The suction fan of a household robot blows out through slots in the side wall. Between fan and wall we need a duct that spreads the air, seals, and passes no hum to the shell.

Datum: the end of the fan's snout. The snout is 20 mm wide and 19 mm high outside, 17 × 16 inside, and only 3.7 mm of it is straight before the fan's round housing begins. The wall's inner face is 12 mm ahead, square to the snout but curved at about 157 mm radius. A foam pad of 39.4 × 22.9 × 7 mm lies against it; its middle is 1.6 mm to the forward side of the snout's middle and 0.6 mm below. The duct must hold this pad.

The fan turns at 26,000 rpm and draws 30 W. The shell comes down over everything at the end. 50,000 a year.

Hum travels through anything stiff, so the duct is a boot of moulded EPDM. It needs no fastener: its opening is 0.3 mm smaller than the snout each way and grips it. The back is 3 mm thick, which uses most of the snout's straight length.

Behind the foam lies a chamber of 36 × 20.5 mm. Against the snout's 17 × 16 mm the area grows 2.7 times, so air that filled the chamber would meet the foam at about 37% of its speed. But the chamber is only 5 mm deep, and over that length a free jet widens by about 1 mm on each side. The foam's own resistance must do the rest of the spreading, and the middle of the pad still takes most of the air.

The foam stands in a seat 3.5 mm deep and sticks out as far again. It takes up the wall's curve and gives way when the shell comes down. The foam alone does not seal, though: the rim of its seat ends 3.5 mm short of the wall in the middle and 1.8 mm short at the forward end, and air would escape into the robot through the foam's bare edge. So the rim runs on as a soft lip, 0.8 mm thick, that follows the wall's curve and slight lean and is 0.5 mm longer than the gap all round, so about 4 mm in the middle. The shell bends it as it comes down, and a lip so thin carries little hum. The wall's slots run on past both ends of the boot, and air could get round the lip through them; the shell's designer is asked to end them 2 mm inside it.

Outside, the boot is 42 × 25.5 mm and 11.5 mm long, or about 15.5 mm with the lip. It tapers toward the fan, and the lip toward the wall, so it comes out of a two-part mould that parts at the lip's root.

The part in build123d (millimetres):

```python
"""Exhaust duct. A rubber boot on the fan's snout. It spreads the air over the foam, which it holds against the grille; z runs along the snout, whose end lies at z = 28 with its middle at x = 17.5, y = 44.3; x points forward and y up."""

import math
from build123d import *

DRAFT = 0.7
FAN_Z = (34.8, 53.8)
SNOUT = (28, 7.5, 27.5)
EXHAUST = (19.1, 43.7, 42, 25.5)
EXHAUST_X = (25, 28, 33, 36.5)
WALL_AT, WALL_R = (18.3, 25, -117.3), (157.6, 156.9, 40)  # foot of the axis of the shell's round wall; its inner radius there and so much higher
LIP = (0.8, 0.5)  # thickness; how far it stands past the wall's inner face until the shell bends it


def closed(edges):
    face = Face(Wire(edges))
    return face if face.normal_at().Z > 0 else -face


def outline(*corners):
    """A sketch through corners (x, y), or (x, y, radius) where the corner is rounded."""
    edges, ends = [], []
    for before, here, after in zip(corners[-1:] + corners[:-1], corners, corners[1:] + corners[:1]):
        start = end = point = Vector(*here[:2])
        if len(here) > 2 and here[2]:
            u, v = ((Vector(*other[:2]) - point).normalized() for other in (before, after))
            half = math.radians(u.get_angle(v)) / 2
            start, end = (point + way * (here[2] / math.tan(half)) for way in (u, v))
            edges.append(Edge.make_three_point_arc(start, point + (u + v).normalized() * (here[2] / math.sin(half) - here[2]), end))
        ends.append((start, end))
    return closed(edges + [Edge.make_line(a[1], b[0]) for a, b in zip(ends, ends[1:] + ends[:1]) if (a[1] - b[0]).length > 1e-6])


def rect(x0, x1, y0, y1, r=0):
    return outline((x0, y0, r), (x1, y0, r), (x1, y1, r), (x0, y1, r))


def patch(at, w, h, r=0):
    return rect(at[0] - w / 2, at[0] + w / 2, at[1] - h / 2, at[1] + h / 2, r)


def prism(sketch, z0, z1, draft=DRAFT):
    """The sketch extruded from z0, where it has its size, to z1, with draft."""
    solid = Solid.extrude(Pos(0, 0, z0) * sketch.face(), (0, 0, z1 - z0))
    if not draft:
        return solid
    return solid.draft([f for f in solid.faces() if abs(f.normal_at().Z) < 0.5], Plane((0, 0, z0), z_dir=(0, 0, z1 - z0)), draft)


def join(*shapes):
    add(list(shapes))


def cut(*shapes):
    add(list(shapes), mode=Mode.SUBTRACT)


(y, z, wide, high), (back, plenum, seat_at, rim), (low, top) = EXHAUST, EXHAUST_X, FAN_Z
with BuildPart() as duct:
    join(prism(patch((y, z), wide, high, 2.5), rim, back))
    # the lip that seals on the wall; the mould parts at its root
    reach = Solid.make_cone(WALL_R[0] + LIP[1], WALL_R[1] + LIP[1], WALL_R[2], Plane(WALL_AT, x_dir=(1, 0, 0), z_dir=(0, 1, 0)))
    join(prism(patch((y, z), wide, high, 2.5), rim, rim + 6) & reach)
    cut(prism(patch((y, z), wide - 2 * LIP[0], high - 2 * LIP[0], 2.5 - LIP[0]), rim + 6, rim))
    cut(prism(patch((y, z), wide - 3, high - 3, 1), rim, seat_at), prism(patch((y, z), wide - 6, high - 5, 1), seat_at, plenum))
    cut(prism(rect(SNOUT[1] + 0.15, SNOUT[2] - 0.15, low + 0.15, top - 0.15), back - 1, plenum + 1, 0))

result = duct.part
```
